Two small servo motors in the robot's forearm each drive a toothed belt. I need the piece that fixes such a motor to the casting and lets the belt be tensioned.

Take the motor's axis on the casting's milled seat as datum, x along the belt, z outward. M4 threads in the seat are at x ±13, y ±38.5. The seat is 88 mm wide and free for 34 mm either way along x. The 40 mm motor comes from behind, its face at z = 0, with a 30 mm spigot 2.5 mm high and four M4 clearance holes on a 46 mm circle at 45°. Its flange is open from the back before it goes in. The pulley's hub, 23 mm across, starts at z = 5.

The belt's net pull peaks at 54 N. Tensioning needs 2 mm either way. At two a robot, that is 800 a year.

Seat and motor face lie in one plane, so a flat plate joins them. It is laser-cut from S235, then drilled and tapped.

Thickness follows from the motor's screws, which need thread. At 4 mm the plate gives each M4 nearly six turns, ample for a 54 N pull shared by four screws. The pulley's hub sets no limit: 23 mm across, it stands over the plate's 30.3 mm hole, 3.65 mm inside its edge all round and 2.5 mm above the motor's spigot.

The plate is 50 by 86 mm. A 30.3 mm hole centres the motor's spigot. Motor and plate are screwed together on the bench and slide as one: four slots, 9 mm long, let them move 2.5 mm either way along the belt on the casting's M4 screws. These sit outside the motor, where a key reaches them from the side. The plate is tumbled and zinc-plated.

The part in CadQuery (millimetres):

```python
"""Motor plate."""

import cadquery as cq

CLEAR = {3: 3.4, 4: 4.5, 5: 5.5, 6: 6.6, 8: 9, 10: 11, 16: 18}
MOTOR_40 = {"spigot": 30, "circle": 46, "bolt": 4}
MOTOR_PLATE = (50, 86, 4)

length, width, thick = MOTOR_PLATE

piece = (
    cq.Workplane("XY")
    .box(length, width, thick, centered=(True, True, False))
    .edges("|Z")
    .fillet(3)
    .faces(">Z")
    .workplane(origin=(0, 0, 0))
    .hole(MOTOR_40["spigot"] + 0.3)
)

# The slots tension the belt.
piece = (
    piece.faces(">Z")
    .workplane(origin=(0, 0, 0))
    .rarray(26, 77, 2, 2)
    .slot2D(9, CLEAR[4])
    .cutThruAll()
)

# motor bolts
piece = (
    piece.faces(">Z")
    .workplane(origin=(0, 0, 0))
    .polarArray(MOTOR_40["circle"] / 2, 45, 360, 4)
    .hole(MOTOR_40["bolt"])
)

result = piece
```
